- Job: closes the rod end of a robot's hydraulic counterbalance, guides the rod and keeps oil in and dirt out.
- Datum: the front face of the manifold, with a 95 mm bore and eight M10 threads, 20 mm deep, on a 116 mm circle. The face is 140 mm across at its narrowest.
- Oil ports open into the bore from 20.7 mm below the face and must stay free.
- Rod: hard-chromed, 45 mm, sliding with every move of the arm.
- Pressure: up to 204 bar in work; a disc bursts at 315 bar.
- Seals and guides are catalogue parts, renewed in service.
- Surroundings: 10 to 55 °C, dusty.
- 800 a year.

At 315 bar the oil pushes on the ring between the 95 mm bore and the rod with 5,500 mm² × 31.5 = 173 kN. Eight M10 screws take 21.7 kN each, about 370 N/mm² on their stress area, which class 12.9 holds easily.

The part is a flange, 136 mm across and 18 mm thick, with an 18 mm spigot. The spigot ends 2.7 mm short of the ports.

From the oil outward, the 45.4 mm bore holds a guide band, a rod seal and a wiper. The band carries the side load, so the rod touches no metal. An O-ring on the spigot seals the manifold's bore.

Outside the wiper's groove, the last 3 mm of the bore open to 48 mm. At 45.4 mm, 0.2 mm off the rod, they would leave no room for a catalogue wiper's lip and trap the dust that it scrapes off. At 48 mm the lip has 1.5 mm all round, and a shoulder of 2.5 mm still holds the wiper in its groove. If the chosen wiper's catalogue gives another opening, that one is turned instead.

Cast iron turns cleanly, which helps with four narrow grooves. But it is weak in tension, and the flange bends outward under pressure, so the bar should have a tensile strength of 250 N/mm² or more. It is blackened.

The part in FreeCAD (millimetres):

```python
"""Gland."""

import FreeCAD as App
import Part
from FreeCAD import Vector


def ring(place, circle, count):
    """Places on a bolt circle, spaced evenly, astride the x axis."""
    angles = [(k + 0.5) * 360 / count for k in range(count)]
    return [place + App.Rotation(Vector(0, 0, 1), a).multVec(Vector(circle / 2, 0, 0)) for a in angles]


CLEAR = {3: 3.4, 4: 4.5, 5: 5.5, 6: 6.6, 8: 9, 10: 11, 12: 13.5, 16: 17.5, 20: 22, 24: 25}
ROD_D = 45
MANIFOLD = (344, 140, 60)
MANIFOLD_BORE = 95
GLAND_T = 18
GLAND_CIRCLE = 116


def turned(profile):
    """A solid of revolution about z through the points (r, z)."""
    points = [Vector(r, 0, z) for r, z in profile]
    face = Part.Face(Part.makePolygon(points + points[:1]))
    return face.revolve(Vector(0, 0, 0), Vector(0, 0, 1), 360)


def tube(d, z0, z1, bore=0):
    solid = Part.makeCylinder(d / 2, z1 - z0, Vector(0, 0, z0))
    if bore:
        solid = solid.cut(Part.makeCylinder(bore / 2, z1 - z0 + 2, Vector(0, 0, z0 - 1)))
    return solid


GLAND_BORE = ROD_D + 0.4  # rod and piston run on guide bands, and touch no metal
WIPER_MOUTH = 48  # gives the wiper's lip room, and lets the dust out
GLAND_RING, ROD_BAND, ROD_SEAL, ROD_WIPER = (90.2, -11, -7), (50, -14.7, -5), (53, 0, 7), (53, 11, 15)

edge = 1  # chamfer on the outer corners
spigot_r = (MANIFOLD_BORE - 0.08) / 2
flange_r = (MANIFOLD[1] - 4) / 2
bore_r = GLAND_BORE / 2
mouth_r = WIPER_MOUTH / 2
# The bore widens to the mouth within the wiper's groove
step_z = sum(ROD_WIPER[1:]) / 2
GLAND = [
    (bore_r + edge, -GLAND_T),
    (spigot_r - edge, -GLAND_T),
    (spigot_r, -GLAND_T + edge),
    (spigot_r, 0),
    (flange_r - edge, 0),
    (flange_r, edge),
    (flange_r, GLAND_T - edge),
    (flange_r - edge, GLAND_T),
    (mouth_r + edge, GLAND_T),
    (mouth_r, GLAND_T - edge),
    (mouth_r, step_z),
    (bore_r, step_z),
    (bore_r, -GLAND_T + edge),
]
GLAND_SCREWS = ring(Vector(0, 0, GLAND_T), GLAND_CIRCLE, 8)

gland = turned(GLAND)
for groove in [tube(100, *GLAND_RING[1:], GLAND_RING[0]), tube(*ROD_BAND), tube(*ROD_SEAL), tube(*ROD_WIPER)]:
    gland = gland.cut(groove)
for p in GLAND_SCREWS:
    gland = gland.cut(Part.makeCylinder(CLEAR[10] / 2, GLAND_T + 2, p + Vector(0, 0, 1), Vector(0, 0, -1)))

result = gland
Part.show(result)
```
